Between a robotic thumb and its rubber bellows sits a cover, and that is your part; we build 20 a year.

Datum: the thumb's bending pivot. The bellows' axis is level through it; the thumb leans 39° from upright. Sizes in mm.

- Bellows: its cuff ends 8 out from the pivot. It is 40 outside and 36.2 inside, with a groove 38.4 across and 0.9 wide, from 6 to 6.9 out.
- Thumb sleeve: 17.2 across, with one rib out to 10 from its axis, on the right as you look outward from the pivot with the thumb up. The axis runs along the thumb, 9.5 outward of the pivot. An M2 thread is in the rib, 17 along.
- Screw heads beside the sleeve end 21.5 along.
- The thumb's cover starts 28.15 along, an oval about 24.4 × 25.
- The drive housing, 15 wide, must pass inside as you slide on from the tip. A flat lead, 7.4 wide, runs opposite the rib.

Loads: the bellows' pull and knocks. Dusty rooms.

This shell has to change from a 40 mm circle, square to one axis, into a 25 mm oval square to another, and be hollow. Printing in nylon powder makes that without a tool, and PA12 is tough enough for knocks.

The bellows sits on a short spigot, 37 mm across, so its cuff is stretched by 0.8 mm. A bead 0.8 mm high snaps into the groove, and the outside runs on level with the cuff. Sleeve and housing need room to slide in, so on the lower side spigot and bead are cut away for 15.6 mm. Unglued, the cuff would only butt there on an edge 0.8 mm wide at its middle, and a pull could open it to dust. So once the bellows is on, its cuff is glued to that edge along the full 15.6 mm with neutral-cure silicone, which gives off no acid to rust the drive. Wipe both faces with alcohol first, and leave the thumb still for a day while the glue cures. The bead holds the other six sevenths of the cuff; the glue covers at least 15.6 × 0.8 = 12 mm², and even at a cautious 0.3 MPa that holds over 3 N. To take the shell off, slit the glue with a blade, and glue the cuff again afterwards.

The wall is 1.6 to 1.9 mm. Inside, the room for housing and screw heads ends 23 mm along. From there to the thumb's cover the shell is solid, a collar nearly 5 mm long that fits sleeve and rib with 0.2 mm play and so cannot turn. It stops 0.3 mm short of the cover. One countersunk M2 screw, through a boss, keeps it from sliding. A slot opposite the rib passes the lead.

The model, in CadQuery:

```python
"""Thumb root shell."""

import math
import cadquery as cq

FLEX_ANGLE = 39
MODULE = 0.6
WHEEL_TEETH = 20
WORM_PITCH_D = 7
WORM_Y = -(WORM_PITCH_D + MODULE * WHEEL_TEETH) / 2
MOTOR_D = 15
HALF = 7.5  # half the width of the drive housing
FOOT_Z = -15
CHEEK_R = 5
MOUNT_GRIP = 4
HOLE_M2 = 2.2
SINK_M2 = 4.5
THUMB_SEAM = (14.7, 24, 34, 8.2, 12.2, 2.5)
ROOT_ROWS = [(8, 20, 8, -20, 19.6, 2), (10, 21, 15, -17, 17.4, 2.1), (11.8, 22, 22, -10.4, 15, 2.2), (13.3, 23, 28.2, -1.4, 13, 2.4), THUMB_SEAM]
THUMB_WALL = 1.5
SPIGOT_R, SPIGOT_L, BEAD = (17, 18.5), 2, (0.8, 0.9)  # carries the bellows' cuff; BEAD: high and wide
SLEEVE_D = 17.2
SLEEVE_END = -52
SLEEVE_RIB = (10, 2.5)
THUMB_SCREW_Z, THUMB_SCREW_X = (-17, -33, -48), 12  # one for the root shell and two for the thumb's cover, all in the rib
THUMB_ROOM_Z, RIBBON_WAY = -64.5, (10, 3.9)


def sin(angle):
    return math.sin(math.radians(angle))


def cos(angle):
    return math.cos(math.radians(angle))


def even(rows, count):
    """Rows at even steps, on curves that pass through the given ones and never overshoot them."""
    steps = [math.dist(a[:4], b[:4]) for a, b in zip(rows, rows[1:])]
    rates = [[(v - u) / h for u, v in zip(a, b)] for a, b, h in zip(rows, rows[1:], steps)]
    slopes = [rates[0], *([2 * p * q / (p + q) if p * q > 0 else 0 for p, q in zip(a, b)] for a, b in zip(rates, rates[1:])), rates[-1]]
    out = []
    for i in range(count):
        s, k = i * sum(steps) / (count - 1), 0
        while k < len(steps) - 1 and s > steps[k]:
            s, k = s - steps[k], k + 1
        t, h = s / steps[k], steps[k]
        out.append([(1 + 2 * t) * (1 - t) ** 2 * a + t * (1 - t) ** 2 * h * p + t * t * (3 - 2 * t) * b + t * t * (t - 1) * h * q
                    for a, b, p, q in zip(rows[k], rows[k + 1], slopes[k], slopes[k + 1])])
    return out


def section(row, grow=0):
    """The oval across the thumb; grow widens it all round."""
    y0, z0, y1, z1, half, n = row
    a, b = cq.Vector(0, y0, z0), cq.Vector(0, y1, z1)
    way = (b - a).normalized()
    a, b = a - way * grow, b + way * grow
    middle, reach, side = (a + b) * 0.5, (b - a) * 0.5, cq.Vector(half + grow, 0, 0)
    turns = [15 * k for k in range(24)]
    radii = [(abs(cos(t)) ** n + abs(sin(t)) ** n) ** (-1 / n) for t in turns]
    points = [middle + reach * (r * cos(t)) + side * (r * sin(t)) for t, r in zip(turns, radii)]
    return cq.Wire.assembleEdges([cq.Edge.makeSpline(points, periodic=True, parameters=list(range(25)))])


def thumb_loft(grow=0):
    return cq.Workplane(obj=cq.Solid.makeLoft([section(row, grow) for row in even(ROOT_ROWS, 9)]))


def thumb_drive(body):
    """The flexion drive in the thumb's frame: its motor points at the tip."""
    return body.rotate((0, 0, 0), (1, 0, 0), 180 - FLEX_ANGLE)


def thumb_screw(body, k):
    """Places a body made along z on the axis of screw k."""
    return thumb_drive(body.rotate((0, 0, 0), (0, 1, 0), 90).translate((THUMB_SCREW_X, WORM_Y, THUMB_SCREW_Z[k])))


def countersunk(d, sink, depth):
    """A countersunk hole whose head lies at z = 0, with room above it."""
    return (
        cq.Workplane("XZ")
        .polyline([(0, 8), (sink / 2, 8), (sink / 2, 0), (d / 2, (d - sink) / 2), (d / 2, -depth), (0, -depth)])
        .close()
        .revolve(360, (0, 0), (0, 1))
    )


def sleeve(z, length, play=0):
    """The thumb body's sleeve, with the rib that keys the covers and takes their screws."""
    r, reach, half = SLEEVE_D / 2 + play, SLEEVE_RIB[0] + play, SLEEVE_RIB[1] + play
    # the rib's flanks touch the sleeve as tangents
    touch = math.atan2(half, reach) + math.acos(r / math.hypot(reach, half))
    x, y = r * math.cos(touch), r * math.sin(touch)
    return (
        cq.Workplane("XY", origin=(0, WORM_Y, z))
        .moveTo(x, -y)
        .lineTo(reach, -half)
        .lineTo(reach, half)
        .lineTo(x, y)
        .threePointArc((-r, 0), (x, -y))
        .close()
        .extrude(length)
    )


def thumb_room():
    """What the covers leave free for sleeve, motor and ribbon."""
    reach, half = RIBBON_WAY
    motor = cq.Workplane("XY", origin=(0, WORM_Y, THUMB_ROOM_Z)).circle((MOTOR_D + 1) / 2).extrude(SLEEVE_END - THUMB_ROOM_Z)
    ribbon = (
        cq.Workplane("XY", origin=(-reach / 2, WORM_Y, THUMB_ROOM_Z))
        .rect(reach, 2 * half)
        .extrude(-THUMB_ROOM_Z)
        .edges("|Z")
        .fillet(0.6)
    )
    return thumb_drive(sleeve(SLEEVE_END - 0.5, -SLEEVE_END, 0.2).union(motor).union(ribbon))


def ring(y, outer, width):
    """A ring about the thumb's level line, from y outward."""
    return cq.Workplane("XZ", origin=(0, y, 0)).circle(outer).circle(SPIGOT_R[0]).extrude(-width)


def housing_room():
    y0, y1 = WORM_Y - SLEEVE_D / 2 - 0.2, CHEEK_R + 0.3
    return thumb_drive(
        cq.Workplane("XY", origin=(0, (y0 + y1) / 2, FOOT_Z))
        .rect(2 * HALF + 0.6, y1 - y0)
        .extrude(30)
        .edges("|Z")
        .fillet(0.5)
        .intersect(cq.Workplane("XY", origin=(0, 0.5, FOOT_Z)).circle(37.8 / 2).extrude(30))
    )


def make_thumb_root_shell():
    mouth = ROOT_ROWS[0][0]
    # above the screw heads it closes on the sleeve
    closed = thumb_drive(
        cq.Workplane("XY", origin=(0, 0, FOOT_Z - MOUNT_GRIP - 4)).rect(60, 60).extrude(-30)
    )
    boss = thumb_screw(
        cq.Workplane("XY", origin=(0, 0, SLEEVE_RIB[0] - THUMB_SCREW_X)).circle(3.6).extrude(12), 0
    )
    hollow = thumb_loft(-THUMB_WALL - 0.4).cut(closed).cut(boss)
    return (
        thumb_loft()
        .cut(hollow)
        .union(ring(mouth - SPIGOT_L, SPIGOT_R[1], SPIGOT_L + 0.8))
        # the bead that holds the bellows' cuff on its spigot
        .union(ring(mouth - SPIGOT_L, SPIGOT_R[1] + BEAD[0], BEAD[1]))
        .cut(thumb_room())
        # lets the housing pass; where this cuts the spigot away, the bellows' cuff is glued to the edge
        .cut(housing_room())
        .cut(thumb_screw(countersunk(HOLE_M2, SINK_M2, 3), 0))
    )


result = make_thumb_root_shell()
```
